A sight barrel turns between two cheeks of an aluminium frame; at one cheek the bearing must be free to slide along the axis, and this part houses it. Distances run inward from the cheek's outer face. The cheek has a 36 mm bore, 6 mm long, and four threaded M3 holes on a 44 mm circle. The bearing, 32 mm outside and 7 mm wide, lies from 2 to 9 mm. A wave washer, 26.4 mm inside and 31.6 mm outside, must push it inward with 50 N at a working height of 1.6 mm. A ring nut on the shaft is fitted from outside and turns with it; it is 27 mm across as far as the cheek's outer face, and from there a 23 mm nose passes through the washer to the bearing's inner ring. Sensors stand on the outer face from 27 mm off the axis, and a rotating flange begins 15 mm inward. A carrying jerk puts about 22 N along the axis. 4,000 are made a year.

The sliding fit sets the tone. The bore is 32.02 mm for a 32 mm bearing, loose enough for the washer to move it and close enough to hold the axis. A steel bearing fretting in soft aluminium would widen it, so the seat is in a separate sleeve of 303 stainless, turned with bore and spigot true to each other.

The spigot is 35.98 mm across and reaches 9.5 mm inward, past the 6 mm cheek, so that it covers the whole bearing. A flange 52 mm across and 3 mm thick takes four screws and clears the sensors by 1 mm.

The bore narrows to 29 mm at a shoulder 0.4 mm inward, which gives the washer its 1.6 mm. That leaves a ledge 1.3 mm wide under the washer's rim and 1 mm of air around the ring nut. The washer's 50 N exceeds the 22 N jerk, so the bearing stays pressed.

The model, in build123d:

```python
"""Float sleeve. z runs inward from the flange's outer face, so the cheek's outer face lies at z = 3."""

from functools import cache
from math import acos, sin, tan
from build123d import *

PRESS = 0.02  # the sliding seat is this much over the bearing's size; a press seat would be half of it under
HOUSING = 32
BEARING_AT = 5
SLEEVE_D = 36
FLANGE_D = 52
SLEEVE_PCD = 44
PRELOAD_SPRING = (26.4, 31.6, 0.4, 1.6)


def outline(points):
    """A face through (u, v) corners; (u, v, r) is rounded, and (u, v, "arc") lies on an arc between its neighbours."""
    spots, edges, ends = [Vector(*p[:2]) for p in points], [], []
    for k, (point, here) in enumerate(zip(points, spots)):
        if len(point) == 3 and point[2] != "arc":
            back, on = (spots[k - 1] - here).normalized(), (spots[(k + 1) % len(spots)] - here).normalized()
            half = acos(back.dot(on)) / 2
            ends.append([here + back * (point[2] / tan(half)), here + (back + on).normalized() * (point[2] / sin(half) - point[2]), here + on * (point[2] / tan(half))])
        else:
            ends.append([here])
    for k, point in enumerate(points):
        after = (k + 1) % len(points)
        if len(ends[k]) == 3:
            edges.append(Edge.make_three_point_arc(*ends[k]))
        if point[-1] == "arc":
            edges.append(Edge.make_three_point_arc(ends[k - 1][-1], spots[k], ends[after][0]))
        elif points[after][-1] != "arc":
            edges.append(Edge.make_line(ends[k][-1], ends[after][0]))
    face = Face(Wire(edges))
    return face if face.normal_at().Z > 0 else -face


def lathe_piece(outside, inside=((0, None),)):
    """Revolves an outside line (d, z) that runs up the axis, and a bore (d, z) that does too."""
    inner = [(d / 2, z) for d, z in inside] if inside[0][0] else [(0, outside[0][1]), (0, outside[-1][1])]
    points = [(p[0] / 2, *p[1:]) for p in outside] + inner[::-1]
    with BuildPart() as piece:
        revolve(Plane.XZ * outline([p for k, p in enumerate(points) if p != points[k - 1]]), Axis.Z)
    return piece.part


SPIGOT, SEAT = SLEEVE_D - 0.02, HOUSING - PRESS / 2
TILT_SLEEVE, FLOAT_SLEEVE = (([(FLANGE_D, 0), (FLANGE_D, 3), (SPIGOT, 3), (SPIGOT, 12.1), (SPIGOT - 0.8, 12.5)], [(29, 0), (29, shoulder), (seat, shoulder), (seat, 12.1), (seat + 0.8, 12.5)])
                             for seat, shoulder in ((SEAT, BEARING_AT), (HOUSING + PRESS, BEARING_AT - PRELOAD_SPRING[3])))


def flanged_sleeve(outside, inside):
    with BuildPart() as sleeve:
        add(lathe_piece(outside, inside))
        with PolarLocations(SLEEVE_PCD / 2, 4):
            Hole(1.7)
    return sleeve.part


@cache
def make_float_sleeve():  # the bearing slides in it before a wave washer
    return flanged_sleeve(*FLOAT_SLEEVE)


result = make_float_sleeve()
```
